Design the removable cover for a service opening in the flat side wall of an indoor robot. The opening is 482 mm wide and reaches from 890 to 1,656 mm above the floor. The wall stays flat for 291 mm to either side of the opening's middle; a light strip begins at 1,692 and a door ends at 818. The wall is 1.5 mm sheet and takes M5 screws in clinch nuts, pressed in from behind. One technician lifts the cover off by a bought recessed pull, 125 mm forward of the middle and 1,606 high. The pull's body is 61 x 55 mm, with two M4 threads 36 mm above and below its centre. The cover meets knocks, dust and paint mist, and 120 are made a year.

It is opened only for service, so a screwed plate does and hinges would be wasted. I cut it flat from 1.5 mm DC01 sheet. At 546 x 830 mm it weighs 546 x 830 x 1.5 x 7.85e-6 = 5.3 kg, which one person can hold by the pull.

The plate overlaps the opening by 32 mm all round, and the wall behind backs its edge. That lap gives room for six 5.5 mm screw holes, 16 mm in from the edge: one in each corner and one halfway up each side. The longest free edge is then 514 mm, across the top and bottom. Laid dry, the thin sheet can stand off the wall between the screws and let dust and paint mist in. So I bed the cover in a 5 mm bead of sealant that stays soft, laid all round between the screws and the opening, where the lap leaves 32 - 16 - 5.5 / 2 = 13 mm for it. Each time the cover has been off, the old bead is cleaned away and a new one laid.

The pull sits in a 62 x 56 mm cut-out with half a millimetre of play on each side, and two 4.5 mm holes take its screws from behind. Corners are rounded to 12 mm. The laser makes every feature in one pass, so nothing needs bending.

The model, in FreeCAD:

```python
"""Blue panel, drawn lying flat: x runs forward from the opening's middle, y is the height above the floor and z points out of the wall."""

import FreeCAD as App
import Part
from FreeCAD import Vector

SKIN = 1.5
DOOR_R = 12
BLUE_PANEL = {"u": (-273, 273), "z": (858, 1688), "lap": 32, "margin": 16}  # the lap is bedded in soft sealant, between the screws and the opening
PULL = Vector(125, 1606, 0)
CLEAR = {3: 3.4, 4: 4.5, 5: 5.5, 6: 6.6, 8: 9, 10: 11}


def block(x, y, z, r=0):
    """A box between limits, with its upright edges rounded."""
    box = Part.makeBox(x[1] - x[0], y[1] - y[0], z[1] - z[0], Vector(x[0], y[0], z[0]))
    if not r:
        return box
    upright = [e for e in box.Edges if abs(e.Vertexes[0].Z - e.Vertexes[1].Z) > 1e-6]
    return box.makeFillet(r, upright)


def about(size, middle=0):
    return middle - size / 2, middle + size / 2


def holes(places, d, depth):
    return [Part.makeCylinder(d / 2, depth, p) for p in places]


PULL_SCREWS = [Vector(0, y, 0) for y in (-36, 36)]


def pattern(along, heights):
    return [Vector(u, z, 0) for u in along for z in heights]


def cover_screws(cover):
    low, high = inset(cover["z"], cover["margin"])
    return pattern(inset(cover["u"], cover["margin"]), (low, sum(cover["z"]) / 2, high))


def inset(span, by):
    return span[0] + by, span[1] - by


panel = block(BLUE_PANEL["u"], BLUE_PANEL["z"], (0, SKIN), DOOR_R)
panel = panel.cut(holes(cover_screws(BLUE_PANEL), CLEAR[5], SKIN))
panel = panel.cut(block(about(62, PULL.x), about(56, PULL.y), (0, SKIN), 4))
panel = panel.cut(holes([PULL + p for p in PULL_SCREWS], CLEAR[4], SKIN))

result = panel
Part.show(result)
```
